A person may lean with 500 N on the mesh guard of a robot cell, and this upright stiffens the guard's lower bay, standing between a bottom rail and a middle beam, both of steel tube 30 mm deep, with 865 mm clear between them. One side takes the edge of a steel wire mesh in the guard's mid-plane over the full height; the other takes a 3 mm steel filler sheet, centred 7.5 mm off that plane, which begins 160 mm above the rail. Forty are needed a year, for halls with coolant mist.

A depth of 30 mm keeps the upright flush with rail and beam, so the choice is S235 tube of 40 x 30 x 3 mm, sawn to 865 mm and welded in. Bought tube needs only a saw and one drilled hole.

With the whole 500 N at mid-height and the ends taken as hinged, the moment is 500 x 0.865 / 4 = 108 N m. Across the 30 mm depth the section modulus is about 3,100 mm³: 35 MPa, and a deflection of 0.7 mm. The 3 mm wall also takes the welds of mesh and filler without burning through.

Welding shuts both ends, so a 6 mm hole vents the tube. It lies 30 mm above the lower end on the filler's side, well below the sheet's lower edge, and stays open. The upright is powder-coated with the finished guard.

The model, in build123d:

```python
"""Lower stile."""

import math
from collections import namedtuple
from build123d import *

WAYS = {"+X": (1, 0, 0), "-X": (-1, 0, 0), "+Y": (0, 1, 0), "-Y": (0, -1, 0), "+Z": (0, 0, 1), "-Z": (0, 0, -1)}
PITCH = {3: 0.5, 4: 0.7, 5: 0.8, 6: 1.0, 8: 1.25, 10: 1.5, 16: 2.0}
TAP_DRILL = {3: 2.5, 4: 3.3, 5: 4.2, 6: 5.0, 8: 6.8, 10: 8.5, 16: 14.0}
LEAD_IN = 0.6
Holes = namedtuple("Holes", "kind face at points d depth head sink tip", defaults=(0, 0, 140))
Flat = namedtuple("Flat", "face at outline reach")
EDGE_BREAK = 0.3  # the cut edges of pieces too large for the tumbler are brushed off by hand before welding and coating
TUBE_WALL = 5
VENT = 6
BAR, BAR_DEPTH, BAR_WALL = 40, 30, 3  # guard tube
GUARD_LOW = 40
MIDDLE_Z = 965
LOWER_BAY = MIDDLE_Z - GUARD_LOW - 1.5 * BAR


def spot(face, at, point):
    """The point in space of a hole's mouth."""
    u, v = point[:2]
    return Vector({"X": (at, u, v), "Y": (u, at, v), "Z": (u, v, at)}[face[-1]])


def outline(corners, axis="Z", at=0):
    """A face across the axis from its corners (u, v, radius)."""
    points, arcs = [spot(axis, at, c) for c in corners], []
    for k, corner in enumerate(corners):
        here, r = points[k], corner[2] if len(corner) > 2 else 0
        back, on = (points[k - 1] - here).normalized(), (points[(k + 1) % len(points)] - here).normalized()
        half = math.radians(back.get_angle(on)) / 2
        leg = r / math.tan(half)
        arcs.append((here + back * leg, here + (back + on).normalized() * (r / math.sin(half) - r), here + on * leg) if r else (here, None, here))
    edges = []
    for (start, middle, end), following in zip(arcs, arcs[1:] + arcs[:1]):
        edges += [Edge.make_three_point_arc(start, middle, end)] if middle is not None else []
        edges += [Edge.make_line(end, following[0])] if (end - following[0]).length > 1e-6 else []
    return Face(Wire(edges))


def prism(corners, axis, start, end):
    return Solid.extrude(outline(corners, axis, start), Vector(WAYS["+" + axis]) * (end - start))


def turned(profile, axis="Z", point=(0, 0)):
    """A profile of (radius, level[, corner radius]) revolved about the axis."""
    solid = Solid.revolve(outline(profile, "Y"), 360, Axis.Z)
    return solid.moved(Plane(spot(axis, 0, point), x_dir=(0, 0, 1) if axis != "Z" else (1, 0, 0), z_dir=WAYS["+" + axis]).location)


def hole_profile(h):
    """Radius and depth along one hole, from its mouth."""
    r, cone = h.d / 2, math.tan(math.radians(90 - h.tip / 2))
    mouth = [(h.head / 2, 0), (h.head / 2, h.sink), (r, h.sink)] if h.sink else [(r + LEAD_IN, 0), (r, LEAD_IN)] if h.kind == "seat" else [(r, 0)]
    if h.kind == "tap":
        core, end = TAP_DRILL[h.d] / 2, h.depth + 2.5 * PITCH[h.d]
        return [(0, 0), *mouth, (r, h.depth), (core, h.depth), (core, end), (0, end + core * cone)]
    if h.kind == "ream":
        return [(0, 0), *mouth, (r, h.depth), (r - 0.05, h.depth), (r - 0.05, h.depth + 1), (0, h.depth + 1 + (r - 0.05) * cone)]
    return [(0, 0), *mouth, (r, h.depth), (0, h.depth + r * cone * (h.kind == "blind"))]


def removed(cut):
    """The solids that a flat or a set of holes takes away."""
    if isinstance(cut, Flat):
        return [prism(cut.outline, cut.face[1], cut.at, cut.at + cut.reach * sum(WAYS[cut.face]))]
    tool = turned([(r, -depth) for r, depth in hole_profile(cut)])
    return [tool.moved(Plane(spot(cut.face, cut.at, p), z_dir=WAYS[cut.face]).location) for p in cut.points]


def machine(*cuts):
    """Takes flats and holes out of the part that is being built."""
    add([solid for cut in cuts for solid in removed(cut)], mode=Mode.SUBTRACT)


Bar = namedtuple("Bar", "width depth wall radius length holes")  # lies along z from 0


def vent(width, length):
    return Holes("through", "+X", width / 2, [(0, length / 2)], VENT, TUBE_WALL + 1)


def guard_bar(length, *holes):
    return Bar(BAR, BAR_DEPTH, BAR_WALL, 5, length, list(holes) or [vent(BAR, 60)])


LOWER_STILE = guard_bar(LOWER_BAY)
b = LOWER_STILE
broken = False

with BuildPart() as part:
    with BuildSketch():
        RectangleRounded(b.width, b.depth, b.radius)
        RectangleRounded(b.width - 2 * b.wall, b.depth - 2 * b.wall, b.radius - b.wall, mode=Mode.SUBTRACT)
    extrude(amount=b.length)
    if broken:
        chamfer(part.faces().filter_by(Plane.XY).edges(), EDGE_BREAK)
    machine(*b.holes)

result = part.part
```
